Cables run through the middle of a robot joint, inside a motor shaft that turns at up to 3,200 rev/min. They need a protecting tube that turns with the slow output instead. Two per robot, 600 a year.

Heights from the tube's lower end:
- 0–14.5 mm: pressed into the output flange, bore 29.94 mm
- 76.5–80.5 mm: a lip seal for Ø30, carried by the fast shaft, runs on it; the track needs 55 HRC
- 188.5–192.5 mm: bearing with a 30 mm bore, also in the fast shaft
- 195.5–200.5 mm: encoder ring, bore 30 mm, held by a set screw

Seal, bearing and ring go on over the upper end. The shaft's bore is 32 mm. Inside pass a 6.5 mm harness and a 2 mm bus cable, twisting half a turn each way, with their plugs. A slit plastic bush in each end, fitted once the plugs are through, keeps the cables off the tube's edges. Grease lies outside the tube at its lower half.

Press fit, seal, bearing and encoder all want nearly the same diameter, so one plain cylinder serves them all: Ø29.988, 202.5 mm long. It can then be ground centreless in one pass from end to end. In the 29.94 mm flange bore it has 0.048 mm of interference.

The wall is 1.5 mm. That leaves a Ø27 bore for harness and plugs, and 1 mm of air to the fast shaft.

The seal's track sets the material. Induction would harden so thin a wall right through and distort it, so I use drawn 16MnCr5 tube with a thin case on the track only. It is ground before hardening and again after, to take out the distortion.

The upper end has a 15° cone, 2 mm long, which opens the seal's lip as it slides on. The lower end has only a 0.3 mm chamfer to start the press fit.

The part in CadQuery (millimetres):

```python
"""Cable sleeve 50."""

import math
import cadquery as cq

BEARING_FIT = 0.012
LEAD_IN, EDGE = 0.5, 0.3
PILOT_L = 3
sleeve, sleeve_wall = 30, 1.5
brake_h = 18
BEARING_W = 7
SEAL_W = 4
ENCODER_T = 5
ENCODER_GAP = 0.5
READER_T = 2
READER_H = ENCODER_T + 2 * ENCODER_GAP + READER_T
LIP_ANGLE, SLEEVE_LEAD = 15, 2  # the cones that open the lip seals

flange_t, recess = 15, 2
ring_w, ring_cord = 22, 1.5
cup_l = 62
stator_l, nest, end_t = 44, 4, 5

# The drive's heights, measured from the seam at its output.
ring_z = flange_t - recess
cup_z = ring_z + ring_w
spline_z1 = cup_z + cup_l
spigot_l = 2 * ring_cord
shield_z = spline_z1 + spigot_l + LEAD_IN
front_z = shield_z + SEAL_W + 1
stator_z0 = front_z + BEARING_W + 1 - nest
stator_z1 = stator_z0 + stator_l
rear_z = stator_z1 + 2
brake_z = rear_z + BEARING_W + end_t
encoder_z = brake_z + brake_h
absolute_z = encoder_z + READER_H + ENCODER_GAP
sleeve_z1 = absolute_z + ENCODER_T + SLEEVE_LEAD


def tan(degrees):
    return math.tan(math.radians(degrees))


def make_cable_sleeve():
    """It is pressed into the output flange and runs in a bearing at its far end, where it carries the absolute encoder's ring; it keeps the harness off the rotor. Its lower end is at z = -1.5."""
    z0, z1 = 1.5 - PILOT_L, sleeve_z1
    bore, r = sleeve / 2 - sleeve_wall, (sleeve - BEARING_FIT) / 2
    return (
        cq.Workplane("XZ")
        .polyline([(bore, z0), (r - EDGE, z0), (r, z0 + EDGE), (r, z1 - SLEEVE_LEAD), (r - SLEEVE_LEAD * tan(LIP_ANGLE), z1), (bore, z1)])
        .close()
        .revolve(360, (0, 0, 0), (0, 1, 0))
    )


result = make_cable_sleeve()
```
